- One of nine uprights in the selector cage of a transformer's tap changer. It holds two live tap contacts and insulates them from each other and from the metal rings at its ends.
- Heights count from the lower ring's screws. Each ring has a flat seat, 56 mm wide at its narrow end, for the bar's inner face, with two M8 threads 22 mm apart, at heights 0 and 675 mm. The seats end 18 mm beyond the threads.
- The contacts pass through on the centre line at 229 and 444 mm. Each is an M24 stud with two horizontal flats, 16 mm apart, and must stay level.
- Nuts 58 mm across clamp the stud from both sides. Under the inner one lies a spring washer, 36 mm across and 1.8 mm thick when flat.
- A moving bridge pushes a contact sideways with up to 160 N.
- Mineral oil up to 105 °C, with voltage surges.
- 2,700 a year.

The bar has to insulate, stand hot oil and keep two studs from turning. Phenolic laminate does this and comes as sheet, so the bar is sawn out and routed, its long edges too, with no mould.

It is 711 mm long, to fill both seats, and 50 x 16 mm in section. The side push gives 160 x 444 x 231 / 675 = 24 N m at the upper contact, about 4 MPa of bending beside the slot.

Each stud passes through a slot of 24.5 x 16.1 mm instead of a round hole. The slot has 0.1 mm of play over the flats, so it keys the stud and holds it level with no extra part. Its 3.2 mm corners clear the stud's round flanks.

A recess on the inner face, 37 mm across and 1.8 mm deep, takes the flattened spring washer, so the nut still closes on the bar. Between the nuts of the two levels, 215 - 58 = 157 mm of surface stays free of holes and metal. Pairs of 9 mm holes at the ends take the M8 screws.

The part in FreeCAD (millimetres):

```python
"""Fine bar. Its lower end is z = 0, 18 mm below the lower ring's screws, and its inner face is x = 0.

BAR_Z and LEVELS count from a level 38 mm below that end.
"""

import FreeCAD as App
import Part
from FreeCAD import Vector

M8_HOLE = 9
BAR_W = 50
BAR_T = 16
BAR_EDGE_R = 2
BAR_Z, BAR_L, BAR_END, BAR_SCREW_SIDE = 38, 711, 18, 11
LEVELS = (500, 285)  # odd taps above, even taps below
TAP_SLOT_W, TAP_SLOT_H, TAP_SLOT_R, TAP_WASHER_T, TAP_WASHER_SEAT = 24.5, 16.1, 3.2, 1.8, 37

X = Vector(1, 0, 0)
Z = Vector(0, 0, 1)


def block(length, width, height, corner, axis, radius):
    """A box with its edges along the axis rounded."""
    box = Part.makeBox(length, width, height, corner)
    edges = [e for e in box.Edges if abs(e.tangentAt(e.FirstParameter).dot(axis)) > 0.99]
    return box.makeFillet(radius, edges)


def drill(d, depth, places):
    """Holes from each place on the inner face, toward the outer face."""
    return [Part.makeCylinder(d / 2, depth, place, X) for place in places]


def bar_holes_at(heights, sides=(0,)):
    return [Vector(0, side, z - BAR_Z) for z in heights for side in sides]


BAR_END_HOLES = bar_holes_at((BAR_Z + BAR_END, BAR_Z + BAR_L - BAR_END), (BAR_SCREW_SIDE, -BAR_SCREW_SIDE))
LEVEL_HOLES = bar_holes_at(LEVELS)

bar = block(BAR_T, BAR_W, BAR_L, Vector(0, -BAR_W / 2, 0), Z, BAR_EDGE_R)
bar = bar.cut(drill(M8_HOLE, BAR_T, BAR_END_HOLES))

# its slots key the tap contacts
slots = [
    block(BAR_T, TAP_SLOT_W, TAP_SLOT_H, place - Vector(0, TAP_SLOT_W / 2, TAP_SLOT_H / 2), X, TAP_SLOT_R)
    for place in LEVEL_HOLES
]
bar = bar.cut(slots)
bar = bar.cut(drill(TAP_WASHER_SEAT, TAP_WASHER_T, LEVEL_HOLES))

result = bar.removeSplitter()
Part.show(result)
```
